- Function: carry the vertical rail of a loader's head, and stop the head at the top.
- Datum: x right from the machine's centre plane, y back from the centrifuge's front face, z up from the bench, with the head at the front of its travel.
- Carriage: a 6 mm web, y -209 to -203, z 22 to 38, ends at x -23, flush with the plate that it stands on, z 18 to 22. It has M3 threads at y -206, z 22 and 34, the lower one half in the plate. The column must stand square on it.
- Rail: 9 mm wide, 69 long, on the face x -23, centred on y -233, z 14 to 83. M3 screws at z 18.5, 38.5, 58.5 and 78.5.
- Rail block: 20 wide, x -21 to -13. It must stop with its top at z 83, against a push of up to 210 N.
- A shroud slides round the column, with inner faces at x -28 and y -250.
- An inductive switch at y -250 to -245, top at z 13.5, senses the column within 2 mm.
- 200 a year.

The switch needs metal, and the shroud leaves only 5 mm beside the rail's face. A 4 mm plate of 6061, milled and black anodised, fits with 1 mm to spare. It is 47.5 mm deep, so it is stiff against the head's forward and backward pull.

Two screws alone would let the plate turn on the web's narrow end. The foot is therefore thickened by 3 mm and has a groove 6.02 mm wide that fits over the web and squares the column. The two screws are countersunk, because the shroud passes 1 mm from their heads.

At the top, a lip 3.5 mm thick stands 5 mm out and overlaps the block by 3 mm. With 210 N acting 3.5 mm from the plate, a 20 mm width sees 735 / (20 x 3.5² / 6) = 18 MPa.

The plate's lower end is at z 14, 0.5 mm above the switch. The rail's threads go right through the plate.

CAD program (FreeCAD, mm):

```python
"""Column."""

import FreeCAD as App
import Part
from FreeCAD import Vector

RIGHT, LEFT = Vector(1, 0, 0), Vector(-1, 0, 0)
MINI_9_H, MINI_9_PITCH, MINI_9_SINK = 6.5, 20, 3.5
FOOT, WEB, SHELF = (18, 22), (-209, -203), (34, 38)
COLUMN_X, COLUMN_Y, COLUMN_Z, Z_RAIL_Y, Z_RAIL_L, Z_STOP = (-27, -23), (-249, -201.5), (14, 86.5), -233, 69, 83
SCREW, CLEARANCE = 3, 3.4


def rail_holes(pitch, length):
    n = int((length - 8) // pitch)
    return [(k - n / 2) * pitch for k in range(n + 1)]


def box(x, y, z):
    return Part.makeBox(x[1] - x[0], y[1] - y[0], z[1] - z[0], Vector(x[0], y[0], z[0]))


def cleared(seats, way, d, length):
    """Clearance holes, countersunk for flat heads."""
    tools = []
    for p in seats:
        tools.append(Part.makeCylinder(CLEARANCE / 2, length, p, way))
        tools.append(Part.makeCone(1.12 * d, d / 2, 0.62 * d, p, way))
    return tools


def tapped(seats, way, d, length, beyond=2.5):
    return [Part.makeCylinder(d / 2, length + beyond, p, way) for p in seats]


column = box(COLUMN_X, COLUMN_Y, COLUMN_Z).multiFuse([
    box((COLUMN_X[1], COLUMN_X[1] + 5), COLUMN_Y, (Z_STOP, COLUMN_Z[1])),  # upper stop
    box((COLUMN_X[0], COLUMN_X[1] + 3), (WEB[0] - 3, WEB[1] + 3), (FOOT[1], SHELF[1])),
]).removeSplitter()
column = column.cut(box((COLUMN_X[1], 0), (WEB[0] - 0.01, WEB[1] + 0.01), (FOOT[1], SHELF[1])))  # this groove squares it on the carriage's web

column_seats = [Vector(COLUMN_X[0], sum(WEB) / 2, z) for z in (22, 34)]
rail_seats = [
    Vector(COLUMN_X[1] + MINI_9_H - MINI_9_SINK, Z_RAIL_Y, Z_STOP - Z_RAIL_L / 2 + k)
    for k in rail_holes(MINI_9_PITCH, Z_RAIL_L)
]
for tool in cleared(column_seats, RIGHT, SCREW, 10) + tapped(rail_seats, LEFT, SCREW, 6):
    column = column.cut(tool)

result = column.removeSplitter()
Part.show(result)
```
